- Holds a camera's sliding plate, so that the camera can be balanced fore and aft and then clamped.
- Datum: on the middle line of the sliding plate's underside, straight below the tilt axis, x along the lens.
- The sliding plate reaches from x = −86 to 172 mm. Its dovetail has flanks at 60 degrees, which would meet the underside 90 mm apart if its edges were sharp.
- Stop screws under it, with heads 7 mm across, stand at x = −68 and 79 mm. They must allow 4.5 mm of travel one way and 15.5 mm the other.
- A bracket up to 20 mm below has M6 threads at x = ±18, y = −2 and 30.
- A separate clamp jaw on the −y side is drawn in by two M6 screws at x = ±35, 8 mm below the datum. Its heel comes to rest on an edge at y = −52 mm.
- 20 kg of camera, tilted up to 90 degrees. An emergency stop adds 590 N, 109 mm above the datum.
- Six a year.

One flank of the dovetail should be fixed, so that the camera returns to the same line after each balancing. The +y lip is therefore milled in one piece with the plate, and the other flank is left to the clamp jaw.

The stop screws give the length. Ends at x = ±60 mm leave 4.5 mm to one head and 15.5 mm to the other.

The base is 16 mm thick. That is deep enough for M6 threads in its −y edge, 16 mm long, and for countersunk screws whose heads stay below the sliding face.

The lip rises 7 mm, undercut at 60 degrees, and is 21 mm thick at its root. A sideways stop lifts the plate with 590 × 109 / 89 = 720 N, which strains the lip by less than 2 MPa; its stiffness keeps the clamping even. 6061-T6 is milled to this shape from plate without tooling.

The part in FreeCAD (millimetres):

```python
"""Platform. z = 0 is its underside, 16 mm below the datum."""

import math

import FreeCAD as App
import Part
from FreeCAD import Vector

PITCH = {3: 0.5, 4: 0.7, 5: 0.8, 6: 1, 8: 1.25, 10: 1.5}
TAP_DRILL = {3: 2.5, 4: 3.3, 5: 4.2, 6: 5, 8: 6.8, 10: 8.5}
CLEAR = {3: 3.4, 4: 4.5, 5: 5.5, 6: 6.6, 8: 9, 10: 11}
CRADLE_SCREW_X = 18
PLATFORM_L, PLATFORM_Y, PLATFORM_Z, DOVETAIL_Z, DOVETAIL_H, DOVETAIL_ANGLE = 120, (-52, 66), -125, -109, 7, 60
KNEE_TOP_Y = (-2, 30)
BALANCE_W = 90
JAW_SCREW_X = 35
JAW_SCREW_Z = 8
Y = Vector(0, 1, 0)
Z = Vector(0, 0, 1)
SIDES = (-1, 1)


def holes(d, depth, points, way=Z):
    """Holes sunk into a face that looks along way."""
    return [Part.makeCylinder(d / 2, depth, p, way * -1) for p in points]


def tapped(d, depth, points, way=Z):
    """Blind threads, drilled three pitches deeper."""
    return holes(d, depth, points, way) + holes(TAP_DRILL[d], depth + 3 * PITCH[d], points, way)


def sunk(d, depth, points, way=Z):
    """A 90 degree countersink or lead-in, d across at the face."""
    return [Part.makeCone(d / 2, d / 2 - depth, depth, p, way * -1) for p in points]


def on(z, points):
    return [Vector(x, y, z) for x, y in points]


PLATFORM_SCREWS = [(s * CRADLE_SCREW_X, y) for s in SIDES for y in KNEE_TOP_Y]
DOVETAIL_RUN = 1 / math.tan(math.radians(DOVETAIL_ANGLE))
PLATFORM_T = DOVETAIL_Z - PLATFORM_Z

front, back = PLATFORM_Y
top, heel = PLATFORM_T + DOVETAIL_H, BALANCE_W / 2
outline = [(front, 0), (back, 0), (back, top), (heel - DOVETAIL_H * DOVETAIL_RUN, top), (heel, PLATFORM_T), (front, PLATFORM_T)]
profile = Part.makePolygon([Vector(-PLATFORM_L / 2, y, z) for y, z in outline + outline[:1]])
part = Part.Face(profile).extrude(Vector(PLATFORM_L, 0, 0))

tools = holes(CLEAR[6], PLATFORM_T, on(PLATFORM_T, PLATFORM_SCREWS))
tools += sunk(14.04, 4, on(PLATFORM_T, PLATFORM_SCREWS))
tools += tapped(6, 16, [Vector(s * JAW_SCREW_X, front, JAW_SCREW_Z) for s in SIDES], Y * -1)
for tool in tools:
    part = part.cut(tool)

result = part
Part.show(result)
```
